Between a clamp's cam and the lug it presses on, we need a bearing piece. The clamp locks the height of a child's scooter handlebar.

Measure from the bolt's axis, on the lug's flat face:
- The bolt is M6 and passes through you.
- The lug's face is about 17 mm across. Toward the clamp ring it is flat for only 2.3 mm; then a 4 mm fillet rises to a shoulder 6.3 mm from the axis.
- The cam is a glass-filled nylon cylinder of 9 mm radius, 20.5 mm high, lying across the bolt and parallel to the shoulder. It turns through 120° and shifts about 2 mm toward the shoulder as it opens.
- The bolt takes up your thickness, up to 3 mm at its axis.

The cam presses with 1,400 N, dry and outdoors. You must not spin round the bolt. Quantity: 200,000 a year.

Acetal slides on nylon without grease, so the saddle is a small acetal moulding. It is 17 mm along the cam and 13 mm across it, with a 6.4 mm hole for the bolt.

The cam lies in a hollow of 18 mm radius, twice its own. The hollow keeps the cam centred when shut, yet a 2 mm shift lifts it by only 0.2 mm, so little of the clamp's travel is lost. The saddle is 1.5 mm thick at the bottom of the hollow and about 3.6 mm at its outer edge.

The back edge is straight and lies 4.6 mm from the bolt. There it is already over the lug's fillet, so its underside is rounded to match. Lying along the fillet, the straight edge also keeps the saddle from turning.

The sides have 1° of draft, narrowing away from the lug, and the mould parts along the underside's rim, which rises 0.7 mm at the rounded back edge.

CAD program (CadQuery, mm):

```python
"""Saddle. Bears on the lug at z = 0; the cam lies in its hollow."""

import math

import cadquery as cq

DRAFT = 1
COLLAR_H = 19
SEAT_BACK, SEAT_FLAT, SEAT_FILLET = 4.6, 2.3, 4  # from the bolt: the saddle's back, and the start of the fillet at the lug's root; then that fillet's radius
BOLT_HOLE_D = 6.4
WASHER_D, WASHER_T, SADDLE_T, SADDLE_R = 17, 3.8, 1.5, 18  # WASHER_D is the saddle's length along the cam, WASHER_T its height before the hollow is cut


def seat_room():
    """The room beside the lug, about the bolt's axis; the saddle is rounded at the back to lie in it."""
    back = SEAT_FLAT + SEAT_FILLET
    return (
        cq.Workplane("YZ")
        .polyline([
            (-WASHER_D, 0),
            (back, 0),
            (back + COLLAR_H * math.tan(math.radians(DRAFT)), COLLAR_H),
            (-WASHER_D, COLLAR_H),
        ])
        .close()
        .extrude(WASHER_D, both=True)
        .faces("<Z").edges(">Y").fillet(SEAT_FILLET)
    )


outline = (
    cq.Sketch()
    .push([(0, (SEAT_BACK - WASHER_D / 2) / 2)])
    .rect(WASHER_D, WASHER_D / 2 + SEAT_BACK)
    .reset()
    .vertices()
    .fillet(2)
)
hollow = (
    cq.Workplane("YZ", origin=(0, 0, SADDLE_T + SADDLE_R))
    .circle(SADDLE_R)
    .extrude(WASHER_D, both=True)
)

saddle = (
    cq.Workplane("XY")
    .placeSketch(outline)
    .extrude(WASHER_T, taper=DRAFT)
    .cut(hollow)
    .intersect(seat_room())
    .faces("<Z").workplane(origin=(0, 0, 0))
    .hole(BOLT_HOLE_D)
)

result = saddle
```
